Operators read a vacuum pump's oil level through this part, and fill and drain the pump through it.

Datum: its horizontal axis, 15 mm above the boiler floor. The mild steel body is 450 mm in outer radius with an 8 mm wall. The floor plate's rim is at 443.7 mm radius, with a drain gutter whose bottom is 20 mm below the axis. Oil stands 3 mm above the axis cold and 26 mm working. Gas must not be trapped behind the window.

Outside come a glass disc, 110 × 10 mm, an O-ring of 94.8 × 3.53 mm and a cover with six M6 screws on 130 mm. The glass stands 0.3 mm off your face. Filler and drain bosses, 40 mm across, sit above and below. Their 36 mm hexagon plugs need 25 mm to the body for a spanner.

It holds vacuum and hot silicone oil. 100 a year.

Working oil stands above any neck bore of sensible size, so gas behind the glass would have no way out. That decides the inside. The 40 mm bore has its lowest point level with the gutter, so the floor drains. An 8 mm vent runs through the neck 31 mm above the axis; its lower edge is 1 mm over the working level.

I turn the housing from one S235 billet, which welds to body and floor plate, and mill the rest. The neck is 80 mm across and 28 mm long, which leaves the plugs 28 mm from the body. The chamber behind the glass is 90 mm in bore and 120 mm outside. Flat-bottomed seats, 5 mm deep, locate the two bosses.

The end flange is 150 mm across and 20 mm thick. Its groove is 2.4 mm deep; with the 0.3 mm gap the ring is squeezed by 0.83 / 3.53 = 24%. The screw holes are blind.

The part in CadQuery (millimetres):

```python
"""Sight housing. Its horizontal axis is z, outward from the floor plate's rim at z = 0; y is up."""

import cadquery as cq

PLAY = 0.2
SIGHT_D = 150
SIGHT_L = 101
SIGHT_FLANGE = 20
NECK_D, NECK_L, NECK_BORE = 80, 28, 40
VENT_D, VENT_Y = 8, 31  # opens above the working oil level, so that no gas is shut in behind the window
POT_D, POT_BORE, POT_DEPTH = 120, 90, 67
SIGHT_RING, SIGHT_GROOVE = (94.8, 3.53), (4.7, 2.4)  # O-ring 2-240
SIGHT_PCD = 130
SIGHT_SCREWS = 6
SIGHT_TAP = (6, 11, 5, 15)
BOSS_AT = 55
BOSS_SEAT = 55
BOSS_D = 40
BOSS_L = 35
BOSS_BORE = 20.5


def tapped(thread, thread_depth, core, depth):
    """The room of a blind tapped hole below z = 0, with its drill point."""
    return (
        cq.Workplane("XZ")
        .polyline([
            (0, 0),
            (thread / 2, 0),
            (thread / 2, -thread_depth),
            (core / 2, -thread_depth),
            (core / 2, -depth),
            (0, -depth - 0.3 * core),
        ])
        .close()
        .revolve(360, (0, 0, 0), (0, 1, 0))
    )


def groove(body, seal, size):
    """A face groove in the top; its inner wall carries the O-ring against the vacuum."""
    return (
        body.faces(">Z").workplane(origin=(0, 0, 0))
        .circle(seal[0] / 2 + size[0])
        .circle(seal[0] / 2)
        .cutBlind(-size[1])
    )


housing = (
    cq.Workplane("XY")
    .circle(NECK_D / 2).extrude(NECK_L)
    .faces(">Z").workplane(origin=(0, 0, 0))
    .circle(POT_D / 2).extrude(SIGHT_L - NECK_L)
    .faces(">Z").workplane(origin=(0, 0, 0))
    .circle(SIGHT_D / 2).extrude(-SIGHT_FLANGE)
    .faces(">Z").workplane(origin=(0, 0, 0))
    .cboreHole(NECK_BORE, POT_BORE, POT_DEPTH)
    .faces(">Z").workplane(origin=(0, 0, 0))
    .pushPoints([(0, VENT_Y)])
    .hole(VENT_D)
)
housing = groove(housing, SIGHT_RING, SIGHT_GROOVE)

screw = tapped(*SIGHT_TAP).val()
screws = (
    cq.Workplane("XY", origin=(0, 0, SIGHT_L))
    .polarArray(SIGHT_PCD / 2, 0, 360, SIGHT_SCREWS)
    .eachpoint(lambda loc: screw.moved(loc))
)
for room in screws.vals():
    housing = housing.cut(cq.Workplane(obj=room))

side = cq.Workplane("XZ", origin=(0, 0, BOSS_AT))
seat = side.workplane(offset=BOSS_SEAT).circle((BOSS_D + PLAY) / 2).extrude(BOSS_L)
bore = side.circle(BOSS_BORE / 2).extrude(BOSS_SEAT, both=True)

result = housing.cut(seat).cut(seat.mirror("XZ")).cut(bore)
```
